- Job: with one end sheet, fifteen of these make a toothed rotor core, 8 mm long. A stepper motor has two cores, so it takes 30: 6 million a year.
- Stator: bore 31.0 mm, teeth at 7.2° pitch with 1.1 mm gaps; air gap 0.06 mm. 50 rotor teeth are needed for the step angle.
- The stator's sheets are 0.5 mm electrical steel, 44 a motor. Stamping their bores leaves discs over.
- Shaft: a 10.5 mm seat, knurled, with crests 0.15 mm above it; the core must stay put at 0.5 N·m.
- A ring magnet, 28 mm outside and 11 mm inside, lies flat against one end of each core.
- The sheets of a core must hold together before they reach the shaft.
- Speed up to 1,000 rpm.

The stator's stamping leaves 44 discs a motor of just the right size and steel, and the rotor needs fewer. So these sheets are blanked from that bore in the same progressive die, in 0.5 mm M400-50A. Sixteen sheets make the 8 mm core.

The finished diameter is 30.88 mm, which gives the 0.06 mm gap all round; the teeth are ground to it once both cores are on the shaft, so that they run true with it. Fifty gaps, 1.1 mm wide and 1 mm deep with round ends, leave teeth 0.84 mm wide, matched to the stator's.

The bore is 10.44 mm, 0.06 mm under the shaft's seat, and the knurl's crests measure 10.8 mm across. They bite 0.18 mm deep into the bore, so the core is pressed on and needs no key.

Four half-sheared pegs at 10 mm radius, 1.5 mm across and 0.25 mm high, press into pits in the next sheet. The pegs all point one way, so the face with the pits can lie flat against the magnet.

CAD program (CadQuery, mm):

```python
"""Rotor lamination."""

import cadquery as cq

SHEET_T = 0.5
BORE, AIR_GAP = 31.0, 0.06
ROTOR_TEETH = 50
TOOTH_PITCH = 360 / ROTOR_TEETH
TOOTH_GAP = 1.1
ROTOR_TOOTH_H = 1.0
PEG_D, PEG_H, PEG_FIT = 1.5, 0.25, 0.02  # half-sheared pegs interlock the sheets
ROTOR_D = BORE - 2 * AIR_GAP
ROTOR_PEGS = 4
ROTOR_PEG_R = 10.0
CORE_BORE = 10.44


def rotor_sheet():
    return (
        cq.Workplane("XY")
        .circle(ROTOR_D / 2)
        .circle(CORE_BORE / 2)
        .extrude(SHEET_T)
        .polarArray(ROTOR_D / 2, TOOTH_PITCH / 2, 360, ROTOR_TEETH)
        .slot2D(2 * ROTOR_TOOTH_H, TOOTH_GAP)
        .cutBlind(SHEET_T)
    )


def rotor_pegs(diameter, z):
    return (
        cq.Workplane("XY", origin=(0, 0, z))
        .polarArray(ROTOR_PEG_R, 0, 360, ROTOR_PEGS)
        .circle(diameter / 2)
        .extrude(PEG_H)
    )


lamination = (
    rotor_sheet()
    .union(rotor_pegs(PEG_D, SHEET_T))
    .cut(rotor_pegs(PEG_D - PEG_FIT, 0))
)

result = lamination
```
